- Closes the top and front of a trough in which fibre cords bend from a raceway down into a tube. Carries no tube load.
- Datum: the bend's centre; x across, y to the raceway, z up.
- Trough walls: 90 mm over their outsides at z 0, each leaning out by 0.5° toward the top, so 89.1 mm at z −49; free edges follow a 79 mm radius, then run straight down to z −49.
- Beads on the walls' outsides, 1.4 mm proud: one with its underside at z 73, from y −30 to −9; one with its rear edge at y −73.4, from z −49 to 30.
- Shelf at the outlet: top at z −46, x ±26 to ±41, out to y −79.
- A funnel inside reaches y −98.2, with a front arc of 56.6 mm radius.
- Goes on and off from the front by hand, under 50 N in all.
- May reach y −125. Indoors, 0 to 50 °C, self-extinguishing.
- 10,000 a year.

The cover has to hold without tools and still come off with under 50 N, so it snaps on. It is injection moulded in PVC with 2.5 mm walls, and its crown has a 101 mm outer radius, which clears the funnel by 0.3 mm.

Tongues slide under the upper beads with 0.24 mm play behind their noses, which their draft narrows to 0.11 mm at the beads' front ends. Toes stand on the shelf, so the cover can't sink off its tongues. At the outlet two catches reach 1.1 mm behind the front beads. With a skirt stiffness of about 9 N/mm, still to be tested, each needs 10 N to spread. A 45° holding face and friction of 0.3 turn that into 18 N a side, 37 N in all. The lead-in face is 20°, so it goes on more easily.

The mould draws along y, and the skirts spread by 0.5° a side for it. One forked slide at the lower end frees the catches, which is why they sit there.

The model, in CadQuery:

```python
"""Cover."""

from math import hypot, radians, sqrt, tan
import cadquery as cq

DRAFT, PLAY = 0.5, 0.3
FAR = 150  # reach of cutting bodies
WALL = 3
ARCH_R = 36
FLARE_R = 44
RIM_R, DROP, HALF = 79, 49, 45  # side walls: free edge, straight outlet, outside
BEAD_W, BEAD_H, BEAD_TOP = 6, 1.4, 73  # beads that hold the cover
COVER_T, CROWN_R, DOME_HALF, SKIRT, SKIRT_CORNER, OVERRUN = 2.5, 101, 44, 16, 3, 9
CATCH_L, CATCH_H, CATCH_HOLD, CATCH_LEAD = 6, 1.1, 45, 20  # length, depth behind the bead, angles off and on
TONGUE_L, TONGUE_W, TONGUE_H, TONGUE_NOSE = 36, 4.5, 1.6, 7
TOE_X, TOE_T, TOE_H, TOE_L = 38, 1.5, 5, 5
SLOPE = tan(radians(DRAFT))
LEAN, RISE = DROP * SLOPE, 2 * OVERRUN * SLOPE
FLARE_Y = ARCH_R - FLARE_R
SHOULDER_R = RIM_R + COVER_T
DOME_R = (DOME_HALF**2 + (CROWN_R - SHOULDER_R) ** 2) / (2 * (CROWN_R - SHOULDER_R))
SKIRT_X = HALF + BEAD_H + PLAY + (sqrt(2) * RIM_R + 2 * OVERRUN) * SLOPE
BEAD_X, BEAD_Y = HALF - LEAN + BEAD_H, BEAD_W - RIM_R - LEAN  # the bead's holding edge at the outlet
FORK_Z = WALL - DROP


def between_skirts(inset):
    """The cover's width, which grows toward the raceway for draft."""
    wide = SKIRT_X + COVER_T - inset
    narrow = wide - FAR * SLOPE
    near, far = 2 * OVERRUN, 2 * OVERRUN - FAR
    return (
        cq.Workplane("XY")
        .polyline([(-narrow, far), (narrow, far), (wide, near), (-wide, near)])
        .close()
        .extrude(FAR, both=True)
    )


def hood(inset):
    """The cover filled solid: at 0 to its outer skin, at COVER_T to its inner one."""
    shoulder = SHOULDER_R - inset
    dome_half = sqrt((DOME_R - inset) ** 2 - (shoulder - CROWN_R + DOME_R) ** 2)
    section = (
        cq.Workplane("XZ")
        .moveTo(-FAR / 2, SHOULDER_R - SKIRT)
        .lineTo(FAR / 2, SHOULDER_R - SKIRT)
        .lineTo(FAR / 2, shoulder)
        .lineTo(dome_half, shoulder)
        .threePointArc((0, CROWN_R - inset), (-dome_half, shoulder))
        .lineTo(-FAR / 2, shoulder)
        .close()
    )
    face = cq.Face.makeFromWires(section.val())
    outlet = face.rotate(cq.Vector(0, 0, 0), cq.Vector(1, 0, 0), 90)
    return (
        section.revolve(90, (0, 0, 0), (1, 0, 0))
        .union(cq.Workplane(obj=cq.Solid.extrudeLinear(face, cq.Vector(0, OVERRUN, RISE))))
        .union(cq.Workplane(obj=cq.Solid.extrudeLinear(outlet, cq.Vector(0, -LEAN, -DROP))))
        .intersect(between_skirts(inset))
    )


def catch_outline():
    """Plan of the catch at +x. Its holding ramp lies on the bead's edge, so a pull by hand spreads the skirts."""
    tip, hold, lead = BEAD_X - CATCH_H, tan(radians(CATCH_HOLD)), tan(radians(CATCH_LEAD))
    crest = BEAD_Y + CATCH_H / hold
    return [(SKIRT_X, BEAD_Y - (SKIRT_X - BEAD_X) / hold), (tip, crest), (tip, crest + 0.5), (SKIRT_X, crest + 0.5 + (SKIRT_X - tip) / lead)]


def tongue_outline(top, tip, grow):
    """Section of the tongue at +x, with every side moved out by grow."""
    run, fall = SKIRT_X - tip, TONGUE_W - 0.5
    ramp, drop = grow * fall / run, grow * hypot(run, fall) / run
    return [
        (SKIRT_X + grow, top + grow),
        (tip - grow, top + grow),
        (tip - grow, top - 0.5 + ramp - drop),
        (SKIRT_X + grow, top - TONGUE_W - ramp - drop),
    ]


def on_shoulder(edge):
    """Whether an edge of the cover's sides lies on the outer skin."""
    middle = edge.positionAt(0.5)
    return hypot(middle.y, max(middle.z, 0)) > RIM_R


cover = (
    hood(0)
    .faces("<X or >X")
    .edges()
    .filter(on_shoulder)
    .fillet(COVER_T)
    .cut(hood(COVER_T))
    .faces("<Z")
    .edges(">Y")
    .fillet(SKIRT_CORNER)
)

# A tongue slides under the bead at the top; its nose and its underside are ramps, so it also snaps in from above
top, tip = BEAD_TOP - PLAY, SKIRT_X - (2 * OVERRUN - FLARE_Y) * SLOPE - TONGUE_H
nose = (
    cq.Workplane("YZ")
    .polyline([(FLARE_Y - 2 * TONGUE_NOSE, top + TONGUE_W), (FLARE_Y, top - TONGUE_W), (FLARE_Y, top + TONGUE_W)])
    .close()
    .extrude(FAR)
)
tongue = (
    cq.Workplane("XZ", origin=(0, FLARE_Y, 0))
    .polyline(tongue_outline(top, tip, 0))
    .close()
    .workplane(offset=TONGUE_L)
    .polyline(tongue_outline(top, tip, TONGUE_L * SLOPE))
    .close()
    .loft()
    .cut(nose)
)

# A catch snaps behind the bead at the outlet
catch = (
    cq.Workplane("XY", origin=(0, 0, SKIRT_CORNER - DROP))
    .polyline(catch_outline())
    .close()
    .extrude(CATCH_L)
)

# A toe stands on the shelf at the outlet, so that the cover can neither sink nor tip off its tongues
toe_reach = CROWN_R - RIM_R
toe = (
    cq.Workplane("XZ", origin=(TOE_X, TOE_L - RIM_R, FORK_Z + TOE_L * SLOPE + TOE_H / 2))
    .rect(TOE_T, TOE_H)
    .workplane(offset=toe_reach)
    .rect(TOE_T + 2 * toe_reach * SLOPE, TOE_H + 2 * toe_reach * SLOPE)
    .loft()
    .faces(">Y")
    .edges("<Z")
    .chamfer(TOE_H / 2)
)

catches = (
    tongue.union(catch)
    .union(toe)
    .mirror("YZ", union=True)
    .intersect(hood(COVER_T / 2))
)

result = cover.union(catches)
```
